Guests send a waiter robot back to the kitchen by touching its forearm. This part is what they touch.

- The forearm's outer shell is curved 2 mm ABS with an oval window, 82 × 46 mm, whose long axis follows the arm.
- Behind the window sits a capacitive sensor. Conductive foam, 30 × 16 mm, presses from it against the back of this part.
- An arm screw and a cable plug are reached through the same window, so the part must come off at the depot and go on again.
- It should be plain to a guest where to touch.
- Greasy fingers, wet cloths and hard knocks are daily matters.
- The same part fits both arms, 300 a year.

A capacitive sensor reads through plastic but not through metal, so the part is ABS, and thin: 1.5 mm, with the foam carrying the electrode right up to its back.

The whole pad invites a touch, but the foam alone covers only 30 × 16 mm, about a ninth of it. A finger at the far end is more than 30 mm away from the foam and may go unnoticed. So the pad's back carries an oval of self-adhesive copper foil, 76 × 40 mm, centred in the window. The foam presses on the foil's bare side and makes it part of the electrode, and no point of the pad is more than about 10 mm from that, less than a finger's width. The foil ends 3 mm inside the window's edge, clear of the silicone, and stays on the pad when the depot takes it off. The sensor's threshold is set with the foil in place and a finger at the pad's end.

The pad is an oval of 94 × 58 mm, which laps the window by 6 mm all round. That rim gives room for a line of silicone, which seals against wet cloths and still peels when the depot needs the screw behind it. The silicone alone also holds the pad against the foam, which pushes it off the arm. A soft foam at about 10 kPa gives some 5 N on its 480 mm²; on a line 3 mm wide and 220 mm long that is under 0.01 N/mm², which cured silicone bears easily. Until it has cured, tape must hold the pad down. The oval is symmetric about the arm, so half a turn makes it fit the other side.

It is vacuum formed to the forearm's curve and lies 0.1 mm above it. The sheet is grey right through and stays unpainted. Fingers can't wear off a colour, and the pad stands out from a painted arm.

The part in CadQuery (millimetres):

```python
"""Touch pad."""

import math
import cadquery as cq

COVER_WALL = 1.5
BOND = 0.1
ARM_Y, ARM_LEAN, UPPER_ARM = 270, 29, 240
SHOULDER_X = 50
ELBOW_X = SHOULDER_X - UPPER_ARM * math.sin(math.radians(ARM_LEAN))
FOREARM = dict(at=(ELBOW_X, 864), angle=5, span=(-320, 30), width=(34, 34, 42, 48, 62), outer=0.64)
PAD_SIZE = (94, 58)  # its back carries an oval of copper foil, 76 x 40, about the same centre
PAD_AT = (-198, 852.5)


def steps(a, b, count):
    return [a + (b - a) * k / count for k in range(count + 1)]


def side(at):
    """The plane of the arm's middle, turned along the forearm: its normal is -Y."""
    angle = math.radians(FOREARM["angle"])
    return cq.Plane(origin=(at[0], ARM_Y, at[1]), xDir=(math.cos(angle), 0, math.sin(angle)), normal=(0, -1, 0))


FOREARM_PLANE = side(FOREARM["at"])


def oval(plane, size):
    """A four-arc oval."""
    a, b = size[0] / 2, size[1] / 2
    r = 0.8 * b
    big = ((a - r) ** 2 + b * b - r * r) / (2 * (b - r))
    reach = math.hypot(a - r, big - b)
    x, y = (a - r) * (1 + r / reach), (big - b) * r / reach
    return (
        cq.Workplane(plane)
        .moveTo(x, -y)
        .threePointArc((a, 0), (x, y))
        .threePointArc((0, b), (-x, y))
        .threePointArc((-a, 0), (-x, -y))
        .threePointArc((0, -b), (x, -y))
        .close()
    )


def bezier(values, a):
    n, t = len(values) - 1, (a + 1) / 2
    return sum(math.comb(n, k) * t ** k * (1 - t) ** (n - k) * v for k, v in enumerate(values))


def globe(a, b):
    """The unit sphere about +Z: the angle from the pole is 90 degrees times the length of (a, b)."""
    far = math.hypot(a, b) or 1e-12
    angle = math.radians(90 * far)
    s = math.sin(angle) / far
    return a * s, b * s, math.cos(angle)


def limb(a, b):
    """The skin of the outer half of the right forearm."""
    along, across, out = globe(a, b)
    width = bezier(FOREARM["width"], along)
    rise = FOREARM["outer"] * width * (out - 0.08) / 0.92
    return FOREARM_PLANE.toWorldCoords((bezier(FOREARM["span"], along), -width * across, -rise))


def normal(a, b):
    return (limb(a + 1e-3, b) - limb(a - 1e-3, b)).cross(limb(a, b + 1e-3) - limb(a, b - 1e-3)).normalized()


def above(lift):
    """The space outside the forearm's skin about the pad, lifted along its normal."""
    points = [[limb(a, b) + normal(a, b) * lift for b in steps(-0.7, 0.7, 24)] for a in steps(-0.4, 0.4, 16)]
    face = cq.Face.makeSplineApprox(points, tol=1e-4, minDeg=3, maxDeg=8)
    return cq.Workplane(obj=cq.Solid.extrudeLinear(face, cq.Vector(0, 40, 0)))


result = (
    oval(side(PAD_AT), PAD_SIZE)
    .extrude(-40)
    .intersect(above(BOND))
    .cut(above(BOND + COVER_WALL))
)
```
